A measuring wheel of 80 mm diameter rolls on a conveyor belt, held down by weight alone. Needed is the trailing arm that carries it, 12 a year. The wheel's axle is the datum, 40 mm above the belt. It has an 8 mm neck 16 mm long, then an M6 stud for a nut, and its shoulder stands 18 mm from the face of the bracket that the arm swings against. Two shoulder screws come through that bracket with M5 ends 9.5 mm long. Both lie 48 mm behind the axle, one 7 mm above its height and the other 7 mm below. The upper one is the pivot; the lower one moves in a wide hole and limits the swing to 2 degrees each way. A ledge of the bracket hangs 24 mm above the axle's height. Paper dust is usual.

Shoulder and bracket fix the width at 18 mm, which is 2 mm more than the axle's neck, so the nut clamps the arm and not the neck. I put an M6 washer of 12 mm diameter and 1.6 mm thickness under the nut, because a bare one has too little to bear on: its face is about 8.9 mm across, which leaves a ring 0.4 mm wide, or 11 mm², round the 8.1 mm hole, and at 5 N m the nut's 4.2 kN press on it with some 390 MPa, where 6061-T6 yields at about 276 MPa. The washer brings the pressure there down to about 68 MPa; the stud is 18 mm long and has room for it. I leave the arm a solid block of 6061, 68 x 26 mm, because weight is useful here. It has about 81 g with its centre 28 mm from the pivot, and adds 0.5 N at the wheel.

Milling suits a dozen a year: profile, holes and threads from one side, then facing to width. The axle's hole is 8.1 mm. Both M5 threads go right through, so they are cut in the same clamping, and the 9.5 mm studs have full engagement.

With 26 mm of height, the screws 14 mm apart keep 3.5 mm of metal outside their threads. The top stays 11 mm below the ledge and the underside 27 mm above the belt, far more than the 1.7 mm that the wheel moves. The two front corners are rounded to 4 mm.

The part in FreeCAD (millimetres):

```python
"""Wheel arm."""

import FreeCAD as App
import Part
from FreeCAD import Vector

X = Vector(1, 0, 0)
BEAM_AT = Vector(0, 32, 69)
WHEEL_AT = Vector(-306, -22, 40)
WHEEL_ARM_AT, WHEEL_ARM = Vector(-277, WHEEL_AT.y, WHEEL_AT.z), (18, 68, 26)
WHEEL_BRACKET_AT = Vector(-259, 20, 27)
ARM_PIVOT = WHEEL_BRACKET_AT + Vector(0, 6, 20)
ARM_STOP = WHEEL_BRACKET_AT + Vector(0, 6, 6)
ORIGIN = Vector()


def drill(shape, d, spots, way, depth):
    return shape.cut([Part.makeCylinder(d / 2, depth, p, way) for p in spots])


width, length, height = WHEEL_ARM
back = BEAM_AT.y - WHEEL_AT.y
arm = Part.makeBox(width, length, height, Vector(0, back - length, -height / 2))
# the two edges across the front end
front = [
    e for e in arm.Edges
    if abs(e.CenterOfMass.y - (back - length)) < 1e-6 and abs(e.CenterOfMass.x - width / 2) < 1e-6
]
arm = arm.makeFillet(4, front)
arm = drill(arm, 8.1, [ORIGIN], X, width)  # for the axle's neck; its M6 nut goes on over a washer
arm = drill(arm, 5, [q - WHEEL_ARM_AT for q in (ARM_PIVOT, ARM_STOP)], -X, width)

result = arm
Part.show(result)
```
